To change its cells, a child takes the circuit boards out of the buggy. This part keeps the boards' foot from swinging forward, and must come out and go back by hand, without tools.

Datum: the middle of the part on the floor's top face. The floor is 3 mm thick with a 3.35 mm wide slot across the buggy. At the slot's ends are two spring arms, 21.1 mm apart, each free to bend outward by about 1 mm. The table is 11 mm below the floor.

Behind the part stands the controller. Its lower edge is 4.2 mm above the floor, and the lowest points of its screw heads are at 8.8 mm, the outer heads 21.6 mm each side of the middle. Side panels stand at ±27.5 mm. The worst load is 50 N forward at the top of the part. We build 4,000 buggies a year.

A T-shaped bar standing in the slot does this with one flat piece of 3 mm acrylic, laser-cut. It is 10 mm high, so it covers the controller's lower edge and overlaps the screw heads by 1.2 mm. At 54.5 mm wide it clears each side panel by 0.25 mm, and its R4 top corners are kind to fingers.

The 21 mm stem ends in two short feet under the floor, each with a 0.4 mm barb. Both barb flanks slope, so the arms give way in either direction and the bar clicks in and pulls out. Each arm bends 0.35 mm.

The stem's roots are undercut with 1.5 mm circles, which lets the shoulders sit flat and avoids a sharp corner. The neck is then 19.5 mm wide. The push gives 50 x 10.75 = 538 N mm there, or 18 MPa.

The part in build123d (millimetres):

```python
"""Retaining bar, drawn lying flat: x across the buggy, y up from the floor's top face, z forward from the bar's rear face."""

from build123d import *

SHEET = 3
PLAY = 0.25  # between each end of the bar and the side panel
BAY_X = 27.5  # from the middle to each side panel
BAR_H = 10
BAR_R = 4
BAR_STEM = 21
STEM_RELIEF_D = 1.5  # undercut at each root of the stem, within the floor's thickness
BARB, BARB_RAMP, BARB_LEAD, BARB_FOOT = 0.4, 0.7, 0.9, 2  # at each end of the stem, under the floor: about 8 N in and out
CATCH_PLAY = 0.05
SIDES = (-1, 1)  # the buggy's right, then its left


def outline(*corners):
    """A polygon from (point, corner radius) pairs."""
    with BuildSketch(mode=Mode.PRIVATE) as shape:
        with BuildLine():
            Polyline(*[point for point, _ in corners], close=True)
        make_face()
        for point, radius in corners:
            if radius:
                fillet(shape.vertices().sort_by_distance((*point, 0))[0], radius)
    face = shape.sketch.face()
    return face if face.normal_at().Z > 0 else -face


def mirrored(corners):
    """The other half of an outline that is symmetric about the y axis."""
    return [((-x, y), radius) for (x, y), radius in reversed(corners)]


end, stem = BAY_X - PLAY, BAR_STEM / 2
crest, foot = -SHEET - BARB_RAMP, -SHEET - BARB_RAMP - BARB_LEAD
half = [
    ((stem - BARB_FOOT - BARB_RAMP - BARB_LEAD, -SHEET), 1), ((stem - BARB_FOOT, foot), 0.5),
    ((stem - 2 * CATCH_PLAY, foot), 0.3), ((stem + BARB, crest), 0), ((stem, -SHEET), 0),  # barb
    ((stem, 0), 0), ((end, 0), 0), ((end, BAR_H), BAR_R),
]
with BuildPart() as bar:
    with BuildSketch():
        add(outline(*half, *mirrored(half)))
        with Locations(*[(side * stem, -STEM_RELIEF_D / 2) for side in SIDES]):
            Circle(STEM_RELIEF_D / 2, mode=Mode.SUBTRACT)
    extrude(amount=SHEET)

result = bar.part
```
